- Grips a smooth 8 mm rod and carries it forward at each squeeze of a sealant gun, then slides back along it alone.
- Datum: the rod's axis, and the front of the drive pin at rest.
- Drive pin: 5.9 mm across, behind the plate, 19 mm below the axis. It moves 8.5 mm forward, between cheeks 9.3 mm apart.
- Rest stop: a frame edge 7 mm wide, 9.5 to 15 mm above the axis, 1.0 mm behind the datum.
- Return spring: 11 mm outside, round the rod, pressing on the front with 13 to 22 N.
- Window: 15 mm above the axis, 23.1 mm below it.
- At rest the rod must slide freely both ways. The grip must take hold within about 1 mm of pin travel.
- Worst push at the pin: 1,950 N.
- The rod has 30 HRC and may be oily.
- 50,000 a year.

A tilted hole can grip a smooth rod if its edges are sharp and harder than the rod. So the plate is stamped from steel C45 and hardened, and its 8.2 mm hole is drilled after tumbling.

A countersink leaves a land of 3 mm, which bites at 3.5°. The edges are then 3.5 mm apart along the rod, so the plate holds from a friction coefficient of 3.5 / (2 × 19) = 0.09, which suits an oily rod.

The top reaches 12.5 mm above the axis and rests on the stop. Over the 31.5 mm down to the pin, the 1.0 mm offset gives a lean of 1.8°, short of biting.

The tongue is 8 mm wide, to pass between the cheeks, and ends 21.5 mm below the axis, clear of the window. Bending at its root sets the thickness, and the hole's lower edge sees about as much. At 5 mm the root takes 1,950 × 10.5 / 33.3 = 610 MPa. At 3 mm that would be 1,700 MPa.

The model, in FreeCAD:

```python
"""Drive plate. Its tongue hangs between the trigger's cheeks, in front of the drive pin.

The origin is on the rod's axis, midway through the plate's thickness. Y points up and Z back,
so the countersunk face is the one that meets the pin.
"""

import FreeCAD as App
import Part
from FreeCAD import Vector

BITE_D = 8.2
DRIVE_LAND = 3
DRIVE_T = 5
DRIVE_W = 17
DRIVE_TOP = 12.5
TONGUE_W, TONGUE_L = 8, 21.5


def both_sides(half, middle=0):
    """Corners followed by their mirror image."""
    return half + [(2 * middle - x, y) for x, y in reversed(half)]


def drive_corners():
    return both_sides([(DRIVE_W / 2, DRIVE_TOP), (DRIVE_W / 2, -4), (TONGUE_W / 2, -8), (TONGUE_W / 2, -TONGUE_L)])


def upright_edges(shape, *heights):
    """Edges through the plate's thickness at the given Y positions."""
    edges = []
    for edge in shape.Edges:
        centre = edge.CenterOfMass
        if abs(centre.z) < 1e-4 and any(abs(centre.y - y) < 1e-4 for y in heights):
            edges.append(edge)
    return edges


points = [Vector(x, y, -DRIVE_T / 2) for x, y in drive_corners()]
outline = Part.makePolygon(points + points[:1])
plate = Part.Face(outline).extrude(Vector(0, 0, DRIVE_T))

# Top corners, shoulders, then the root and tip of the tongue
plate = plate.makeFillet(6, upright_edges(plate, DRIVE_TOP))
plate = plate.makeFillet(3, upright_edges(plate, -4))
plate = plate.makeFillet(2.5, upright_edges(plate, -8, -TONGUE_L))

sink = DRIVE_T - DRIVE_LAND
plate = plate.cut(Part.makeCylinder(BITE_D / 2, DRIVE_T + 2, Vector(0, 0, -DRIVE_T / 2 - 1)))
plate = plate.cut(Part.makeCone(BITE_D / 2, BITE_D / 2 + sink, sink, Vector(0, 0, DRIVE_T / 2 - sink)))

result = plate
Part.show(result)
```
